We need the top half of a water turbine's chamber. It opens with a pool cleaner's lid so that the owner can clear jams. Datum: turbine centre, x along the shaft, y rearward, z up.

The vanes sweep a 54 mm radius and 31 mm either side. The chamber stands on a deck at z 3.5, inside a 2 mm high lip of 60.1 mm radius and ±37.4 mm. Bearing humps of 12.7 mm radius lie along the shaft outside x ±31.5. Inside the chamber, cheeks of 38 mm radius stand on the deck and reach out to x ±32.9. In front, a spring hump rises to z 5.8 from y −70 to −60.

The lid's crown rests at z 67.5, with four 2.9 mm screws at 27.8 mm radius, on the diagonals. Its neck has a 40.4 mm bore and ends at z 78. Water leaves through it.

The hinge is a 4 mm pin at y 90, z 8, between lugs 54.4 mm apart, opening 90°. In front an 18 mm wide hook rises at y −75.3 to −72.5, grips forward to y −77.3 at z 11, and moves 3 mm back to let go.

Lifting loads: 85 N at the hinge, 15 N at the hook, 100 N and 6.5 N m at the neck. Suction reaches 0.3 bar. 30,000 a year.

Suction presses the dome onto its deck with 7,000 mm² × 0.03 MPa = 210 N, so it needs no seal or clamp. What could pull it open is the lifting load, and that goes through three small places: hinge, hook and neck. PBT-GF30 keeps those stiff and takes up little water.

The inside is a ball of 56 mm radius cut off at ±33.3 mm, about 2 mm clear of the vanes all round and 0.4 mm clear of the cheeks, with a 3.5 mm wall. Notches in the foot straddle the bearing humps.

The outlet is 35.6 mm across, in a spigot that tapers from 40.3 mm at its root to 40 mm at the lid's crown, and centres the lid with 0.4 mm of play. Four bosses round it take the screws. At the neck each carries 100 / 4 = 25 N, and the moment adds 6,500 / (4 × 19.7) = 82 N to each of the rear pair, 107 N in all.

The catch is a 3.5 mm thick tongue, 26 mm wide, with a slot for the hook and two gussets above. The hinge knuckles have 4.25 mm holes, so they turn on the pin. Two pins in the mould form these; all else draws upward.

CAD program (build123d, mm):

```python
"""Upper chamber. The dome over the turbine, with the outlet, the catch and the hinge's knuckles."""

import math
from build123d import *

CUT = Mode.SUBTRACT
WALL = 3.5
LINE_Y, LINE_Z = -4, 112
CHAMBER_R, CHAMBER_X = 56, 33.3


def polar(r, angle, at=(0, 0)):
    return (at[0] + r * math.cos(math.radians(angle)), at[1] + r * math.sin(math.radians(angle)))


CROWN_Z = 183
LID_SCREW_R = 27.8
HINGE = (86, 120)
HINGE_LUG = 27.3
CATCH = (-83, -79.5, 119)
HINGE_PIN = (4, 60)
NECK_Z = 190


def outline(points, plane=Plane.XY):
    """A face from its corners: (u, v), or (u, v, radius)."""
    if sum(a[0] * b[1] - a[1] * b[0] for a, b in zip(points, [*points[1:], points[0]])) < 0:
        points = points[::-1]
    face = Face(Wire.make_polygon([p[:2] for p in points]))
    for p in points:
        if len(p) > 2:
            face = face.fillet_2d(p[2], [face.vertices().sort_by_distance((*p[:2], 0))[0]])
    return plane * face


def oblong(u0, u1, v0, v1, plane=Plane.XY, r=0):
    return outline([(u, v, r) if r else (u, v) for u, v in ((u0, v0), (u1, v0), (u1, v1), (u0, v1))], plane)


def at_y(y):
    """The plane (x, z) at y; it looks toward -y."""
    return Plane.XZ.offset(-y)


def at_z(z):
    return Plane.XY.offset(z)


def peg(at, way, d, length, draft=0.5):
    """A pin, boss or hole that narrows from its root by the draft."""
    plane = Plane(at, z_dir=way)
    return Solid.make_cone(d / 2, d / 2 - length * math.tan(math.radians(draft)), length, plane) if draft else Solid.make_cylinder(d / 2, length, plane)


def pair(shape):
    """A feature and its twin on the left."""
    return [shape, shape.mirror(Plane.YZ)]


def lid_screws():
    return [polar(LID_SCREW_R, 45 + 90 * k, (0, LINE_Y)) for k in range(4)]


def chamber(wall, side):
    """The upper (1) or lower (-1) half of the water chamber, grown by a wall."""
    x, r = CHAMBER_X + wall, CHAMBER_R + wall
    slab = Solid.extrude(outline([(-x, 0), (x, 0), (x - 0.6, side * 65), (0.6 - x, side * 65)], at_y(-70)), (0, 140, 0))
    return Solid.make_sphere(r, Plane.YZ) & slab


def bearing_notches():
    return pair(peg((30, 0, 0), (1, 0, 0), 26.2, 8, 0))


y, z = HINGE[0] - LINE_Y, HINGE[1] - LINE_Z
front, back, catch = CATCH[0] - LINE_Y, CATCH[1] - LINE_Y, CATCH[2] - LINE_Z
crown = CROWN_Z - WALL - LINE_Z
with BuildPart() as cap:
    add(chamber(WALL, 1))
    add(peg((0, 0, 48), (0, 0, 1), 40.3, NECK_Z - LINE_Z - 48.5))
    for x, v in lid_screws():
        add(peg((x, v - LINE_Y, crown), (0, 0, -1), 6.4, crown - 46, -0.5))
        add(peg((x, v - LINE_Y, crown), (0, 0, -1), 2.3, 15), mode=CUT)
    extrude(oblong(-13, 13, front, -55, at_z(catch), 2), WALL)
    for x in (-13, 10.6):  # gussets over the catch
        add(Solid.make_loft([oblong(x + g, x + 2.4 - g, v, -44, at_z(w)).outer_wire() for g, v, w in ((0, front + 2, catch + WALL), (0.25, -52, catch + 20))]))
    extrude(oblong(-9.8, 9.8, back, back + 7.5, at_z(catch)), WALL, mode=CUT)
    edge = [(50, WALL + 2.2), (y - 6, WALL + 2.2), (y - 2, z - 4.1), (y + 1.5, z - 4.1), (y + 4, z - 1.8), (y + z - WALL - 0.05, z + 5.5), (y - 6, z + 7), (42, 28)]
    add(pair(Solid.make_loft([Wire.make_polygon([(x + lean * w, v, w) for v, w in edge]) for x, lean in ((HINGE_LUG - 4, 0.01), (HINGE_LUG - 0.35, -0.01))])))
    add([chamber(0, 1), peg((0, 0, 45), (0, 0, 1), 35.6, 35), *bearing_notches(), peg((-35, y, z), (1, 0, 0), HINGE_PIN[0] + 0.25, 70, 0)], mode=CUT)
    extrude(oblong(-45, 45, -60, 60), WALL + 0.05, mode=CUT)

result = cap.part
```
